Two uprights on the base of a patient trolley carry the fixed ends of its lifting links. Please design the upright; we need 400 a year.

Measure from the upper pivot axis, which runs across the trolley.
- Upper pivot: a 20 mm shaft passes through. A pad 64 mm long and 42 mm high, centred on the axis, is welded to the inner face.
- Lower pivot: 150 mm straight below. A 32 mm round boss passes through and is welded in, flush with both faces.
- Base: a packer 90 mm long and 52 mm high, centred 142 mm below the axis, is welded to the inner face.
- The links' washers run on the outer face, 40 mm from the inner one.

At full height about 9 kN presses down at the upper pivot and 9 kN pulls up at the lower one, each centred 36 mm outside the outer face. The trolley is wiped down daily.

The two faces must be 40 mm apart and carry two pivots in line, so a rectangular tube does the job without built-up plates. I use 80 × 40 × 3 mm S355, sawn 196 mm long, drilled, welded and powder coated.

The 80 mm side leaves 24 mm of wall on each side of the 32 mm boss. It also sits inside the 90 mm packer with a 5 mm step at each edge for the weld. The top ends 21 mm above the axis, level with the pad. The bottom ends 175 mm below it, which leaves 9 mm of wall under the boss.

The 9 kN acts 56 mm from the tube's middle. At the shaft hole, the weakest section, that gives about 74 MPa of bending and 16 MPa of compression, against a yield of 355 MPa.

The upper hole is 20.3 mm for the 20 mm shaft. Both pivots are reamed in one jig after the pad and boss are welded on, so the heat of those welds cannot spoil the 150 mm pitch. The packer is welded on later, with a mandrel in each pivot to hold the two in place.

The model, in FreeCAD:

```python
"""Upright, lying along x: its top is at +x, and the upper pivot is at the origin."""

import FreeCAD as App
import Part
from FreeCAD import Vector

# Post section
POST_W = 40
POST_H = 80
POST_WALL = 3
CORNER = 1.5  # inside corner radius of the tube
SHAFT_HOLE = 20.3
PIVOT_BOSS_D = 32
PIVOT_PITCH = 150
UPRIGHT_ABOVE = 21
POST_BELOW = 175


def rounded_bar(w, h, radius, start, end):
    """A solid bar along x, with its long edges rounded."""
    bar = Part.makeBox(end - start, w, h, Vector(start, -w / 2, -h / 2))
    long_edges = [
        e for e in bar.Edges if abs(e.tangentAt(e.FirstParameter).x) > 0.99
    ]
    return bar.makeFillet(radius, long_edges)


def box_tube(w, h, wall, start, end):
    """A sawn tube along x."""
    outer = rounded_bar(w, h, wall + CORNER, start, end)
    inner = rounded_bar(w - 2 * wall, h - 2 * wall, CORNER, start, end)
    return outer.cut(inner)


holes = [
    Part.makeCylinder(d / 2, 2 * POST_W, Vector(x, -POST_W, 0), Vector(0, 1, 0))
    for x, d in ((0, SHAFT_HOLE), (-PIVOT_PITCH, PIVOT_BOSS_D))
]

post = box_tube(POST_W, POST_H, POST_WALL, -POST_BELOW, UPRIGHT_ABOVE).cut(holes)

result = post
Part.show(result)
```
